- One of the feet that fix a 7.5 kg switch to a steel mounting plate.
- Datum: the corner between the mounting plane and the plane of the side plate's outer face. The foot stands against that face.
- Fixing bolt: M10, 16 mm out from the datum.
- Two M5 tie rods, 31 and 43 mm above the mounting plane and in line with the bolt, clamp the foot to the side plate. Their ends stand 9 to 11 mm out, partly over the bolt's head, so the bolt cannot be dropped in from the front.
- The side plate spans 21 to 53 mm above the plane and ends 12 mm beyond the rods. Live copper starts at 56 mm.
- Worst load: 1.8 kN, pulling the foot off the mounting plate.
- 12,000 a year, indoors, down to -60 °C.

The pull bends the base between the bolt head and the upright. From the head's edge to the middle of the upright is 6.5 mm, so 1.8 kN gives 11.7 Nm. A base 34 mm wide and 3 mm thick then sees about 230 MPa. Mild steel would be at its yield point, so I use S355, in a cold-forming grade that takes a 3 mm inside radius.

The foot is blanked flat, pierced and bent square, then zinc-plated. At 12,000 a year the blanking tool pays.

The 11 mm slot is open at its outer end, so the bolt slides in from the side, under the rods. The upright is 53 mm high, level with the side plate's front edge and short of the live copper. It narrows to 24 mm, to end flush with the plate. The rod holes are 5.5 mm.

The part in CadQuery (millimetres):

```python
"""Foot."""

import cadquery as cq

PITCH = 80
SIDES = (-1, 1)
BLOCK_W = 60
SPACER_H = 24
TIE_U = 37
TIE_SPAN = 12
TIE_HOLE = 5.5
INSULATOR_T = 2
PLATE_T, PLATE_W = 3, 32
STACK_X = PITCH + BLOCK_W / 2
PLATE_X = STACK_X + INSULATOR_T
FOOT_X = PLATE_X + PLATE_T
FOOT_T, FOOT_W, FOOT_H, FOOT_SLOT = 3, 34, TIE_U + PLATE_W / 2, 11  # slots for M10 on 262 x 166
FOOT_L, FOOT_FIX = 287 / 2 - FOOT_X, 262 / 2 - FOOT_X


def both_ends(half):
    """An outline that is symmetric about the x axis, from its upper half."""
    return half + [(x, -y) for x, y in reversed(half)]


FOOT_UPRIGHT = both_ends([(FOOT_H, SPACER_H / 2), (15, SPACER_H / 2), (10, FOOT_W / 2), (0, FOOT_W / 2)])
FOOT_HOLES = [(TIE_U + s * TIE_SPAN / 2, 0) for s in SIDES]


def bent(long, high, thickness, radius):
    """Section of a strip bent square, its outer corner at the origin."""
    outer = radius + thickness
    return (
        cq.Workplane("XZ")
        .moveTo(outer, 0)
        .lineTo(long, 0)
        .lineTo(long, thickness)
        .lineTo(outer, thickness)
        .tangentArcPoint((thickness, outer), relative=False)
        .lineTo(thickness, high)
        .lineTo(0, high)
        .lineTo(0, outer)
        .tangentArcPoint((outer, 0), relative=False)
        .close()
    )


upright = (
    cq.Workplane("ZY")
    .polyline(FOOT_UPRIGHT).close()
    .pushPoints(FOOT_HOLES).circle(TIE_HOLE / 2)
    .extrude(-FOOT_L)
    .edges("|X and >Z").fillet(8)
    .edges("|X").filter(lambda e: 5 < e.Center().z < 20).fillet(3)
)

slot = (
    cq.Workplane("XY")
    .center(FOOT_L, 0)
    .slot2D(2 * (FOOT_L - FOOT_FIX) + FOOT_SLOT, FOOT_SLOT)
    .extrude(FOOT_T)
)

foot = (
    bent(FOOT_L, FOOT_H, FOOT_T, FOOT_T)
    .extrude(FOOT_W / 2, both=True)
    .intersect(upright)
    .cut(slot)
    .edges("|Z and >X").fillet(FOOT_T / 2)
)

result = foot
```
